A trigger pulse of up to 250 mA must reach the centre of a thyristor chip through a dry contact. With the chip's face as datum, an insulating plunger 1 mm long with a 0.7 mm bore pushes this conductor onto the chip with about 3 N. The conductor then rises through a coil spring of 2.6 mm bore, turns, and leaves sideways with its centre 4.4 mm above the chip. It wears PTFE sleeving of 0.5 mm bore. A crimp splice for 0.2 mm² wire begins 23 mm from the chip's centre and takes 2 mm of the end. Plunger, spring and sleeving are threaded on from that end, past the turn. One per module, 20,000 a year.

Copper wire of 0.4 mm has 0.126 mm², so 250 mA is only 2 A/mm². It fits the 0.5 mm sleeving and is stiff enough to hold its shape. It is headed, bent and silver plated, which keeps the dry contact clean at 3 N.

The head is 1 mm across and 0.2 mm thick. It cannot pull through the plunger's 0.7 mm bore, and it spreads the force to about 4 MPa on the chip.

The turn has a 1 mm centreline radius. A 1 mm long plunger then needs a bore of 1.2 − √(0.8² − 0.5²) = 0.58 mm to slide round it, and has 0.7 mm. The outer leg ends 25 mm from the centre, giving the splice its 2 mm.

The model, in build123d:

```python
"""Gate wire."""

from build123d import *

WIRE_D, WIRE_R, WIRE_RISE, WIRE_REACH, HEAD_D, HEAD_H = 0.4, 1, 4.4, 25, 1, 0.2
STANDING = (Align.CENTER, Align.CENTER, Align.MIN)


def gate_run(start, reach, diameter, bore=0):
    """A round section led up over the chip's centre and out sideways, towards -X."""
    with BuildPart() as run:
        with BuildLine(Plane.XZ):
            FilletPolyline((0, start), (0, WIRE_RISE), (-reach, WIRE_RISE), radius=WIRE_R)
        with BuildSketch(Plane.XY.offset(start)):
            Circle(diameter / 2)
            if bore:
                Circle(bore / 2, mode=Mode.SUBTRACT)
        sweep()
    return run.part


with BuildPart() as wire:
    Cylinder(HEAD_D / 2, HEAD_H, align=STANDING)
    add(gate_run(HEAD_H, WIRE_REACH, WIRE_D))

result = wire.part
```
